An operator loads melons through two arched openings in a steel guard, hundreds of times a shift. On the pier between the openings they want something warm and smooth to steady a hand on.

- It is fixed to the front of a 2 mm stainless sheet with two 6 mm holes, 80 mm apart on a level line. Screws come from behind.
- The pier is 290 mm wide. Slots begin 53 mm above the holes and must stay free.
- It may stand up to 40 mm off the sheet.
- Load: 200 N in any direction.
- No edge that hurts a wet hand, no pocket on the outside that holds juice.
- Daily hot wash, food nearby; 25 a year.

A solid block of HDPE feels warmer than steel, takes up no water and stands the wash. At one per machine, milling it from plate beats any moulded part.

The block is 116 × 55 mm and 25 mm thick, enough for a palm, and its top stays 25.5 mm below the slots. The corners have a 14 mm radius and the front edges 4 mm, so nothing presses into a hand.

Two blind M5 threads, 80 mm apart and 16 mm deep, take the screws from behind. The front therefore has no holes to collect juice. With the drill's run-out, about 5 mm of plastic is left in front of them. Threads in HDPE are weak, so they are as deep as the block sensibly allows; a 16 mm screw through the sheet engages by 14 mm, nearly three diameters.

CAD program (CadQuery, mm):

```python
"""Rest block. The blue block on the pier between the arches.

It is drawn lying on its back: z = 0 is the face on the sheet, z points to the operator, and y is up on the machine.
The origin lies midway between the two screws.
"""

import cadquery as cq

PITCH = {3: 0.5, 4: 0.7, 5: 0.8, 6: 1, 8: 1.25, 10: 1.5, 20: 2.5}
REST_SIZE = (116, 55, 25)
REST_PITCH = 80
REST_R = 4
SIDES = (-1, 1)


def blind(d, depth, core, run_out):
    """Blind hole: d to depth, then the drill's core for the run-out, and its point."""
    end = depth + run_out
    return (
        cq.Workplane("XZ")
        .polyline([
            (0, 0),
            (d / 2, 0),
            (d / 2, depth),
            (core / 2, depth),
            (core / 2, end),
            (0, end + 0.3 * core),
        ])
        .close()
        .revolve(360, (0, 0, 0), (0, 1, 0))
    )


def tap(m, depth):
    return blind(m, depth, round(m - PITCH[m] + 0.01, 1), 3 * PITCH[m])


rest = (
    cq.Workplane("XY")
    .box(*REST_SIZE, centered=(True, True, False))
    .edges("|Z")
    .fillet(14)
    .faces(">Z")
    .edges()
    .fillet(REST_R)
)
for s in SIDES:
    rest = rest.cut(tap(5, 16).translate((s * REST_PITCH / 2, 0, 0)))

result = rest
```
